Background: the lowest strap of a leg exoskeleton crosses the shin, where bone lies right under the skin. A pad goes between.

What it has to do:
- Spread 310 N at each step, and 607 N in a stumble, so that the mean pressure of a normal step stays below 90 kPa.
- Fit behind a strap 38 mm wide, which rounds the front of the leg in a half circle of 47.7 mm radius.
- Leave room for a shin in trousers, about 69 mm across, and a 1 mm fabric lining that is bonded to the pad.
- Have no edge that digs in when the ankle bends.
- Be wiped clean between sessions.

One goes on each device, and 20 are made a year.

The strap alone is too narrow: 310 N over 38 x 69 mm is 118 kPa. A pad 62 mm high brings that to about 76 kPa. As drawn, its middle lies 10 mm further up the leg than the strap's. It stands 22 mm past the strap above and 2 mm below, so the strap's edges press into foam and not into the shin. But the strap pulls 10 mm below the pad's middle, and the pressure climbs from almost nothing at the upper edge to 76 x (1 + 6 x 10 / 62), about 150 kPa, at the lower one. The lower half averages 113 kPa, hardly less than the strap alone, and its edge digs in: a miss. The pad must be bonded on 10 mm lower, with its middle on the strap's. It then stands 12 mm past the strap on each side, and both halves press with about 76 kPa.

It is 12 mm thick, which fills the space between strap and lining. It covers 150 degrees of the front, and the strap runs on free at both sides. The four corners are rounded to 14 mm, so that none digs in as the leg moves.

The material is closed-cell foam, which takes up no sweat and wipes clean. It is cut flat from 12 mm sheet and takes its curve when it is bonded to the strap, so the shop needs no foam mould.

The model, in CadQuery:

```python
"""Lower calf pad, about the axis of the strap's half circle.

Z is up the leg and the pad's middle faces -X; z = 0 is the pad's mid-height, 10 mm above the strap's.
"""

import math
import cadquery as cq

SHANK_LENGTH = 390
BAR_T = 10
THIGH_T = 12  # the cuffs twist the thigh upright with 24 N m at each step: 115 MPa at its holes
THIGH_X = 6  # the thigh upright stands this far behind the shank's
BAND_T = 5
BAND_STEP = 3
STRAP_T = 1.5
STRAP_TURN = BAND_T / 2 + 0.5
PAD_T = 12
PAD_H = 62
PAD_ANGLE = 150
PAD_CORNER = 14
CUFFS = {"upper thigh": (SHANK_LENGTH + 250, THIGH_X, THIGH_T, 60, 86, 0, 24, None),
         "lower thigh": (SHANK_LENGTH + 100, THIGH_X, THIGH_T, 40, 76, 12, 0, 2),
         "upper calf": (SHANK_LENGTH - 110, 0, BAR_T, 40, 62, 0, 0, 10),
         "lower calf": (SHANK_LENGTH - 245, 0, 2 * BAR_T, 40, 46, 0, 0, 10)}


def band_width(cuff):
    corner, rear = (r + BAND_T for r in CUFFS[cuff][3:5])
    turn = math.radians(50)
    return 2 * (corner * (1 - math.cos(turn)) + BAND_STEP * math.sin(turn) + rear * math.cos(turn))


def strap_radius(cuff):
    return (band_width(cuff) - BAND_T / 2 - STRAP_TURN - STRAP_T - CUFFS[cuff][6]) / 2


cuff = "lower calf"
inset = 0
t = PAD_T

outer = strap_radius(cuff) - inset
spread = PAD_CORNER / (outer - t / 2)  # a corner takes this angle, in radians
cuts = []
for distance in (0.8 * (outer - t), outer + 1):
    width = 2 * spread * distance
    x_radius = distance * math.tan(spread) * 1.005
    base = PAD_H / 2 - PAD_CORNER
    cuts.append(
        cq.Workplane("YZ", origin=(distance, 0, 0))
        .moveTo(x_radius, base)
        .ellipseArc(x_radius, PAD_CORNER + 0.05, 0, 90)
        .lineTo(0, base + 2 * PAD_CORNER)
        .lineTo(width, base + 2 * PAD_CORNER)
        .lineTo(width, base)
        .close()
        .val()
    )
corner = cq.Workplane(obj=cq.Solid.makeLoft(cuts, True))

result = (
    cq.Workplane("XZ")
    .moveTo(-outer, 0)
    .rect(t, PAD_H / 2, centered=False)
    .revolve(PAD_ANGLE / 2, (0, 0, 0), (0, 1, 0))
    .cut(corner.rotate((0, 0, 0), (0, 0, 1), 180 + PAD_ANGLE / 2 - math.degrees(spread)))
    .mirror("XY", union=True)
    .mirror("XZ", union=True)
)
```
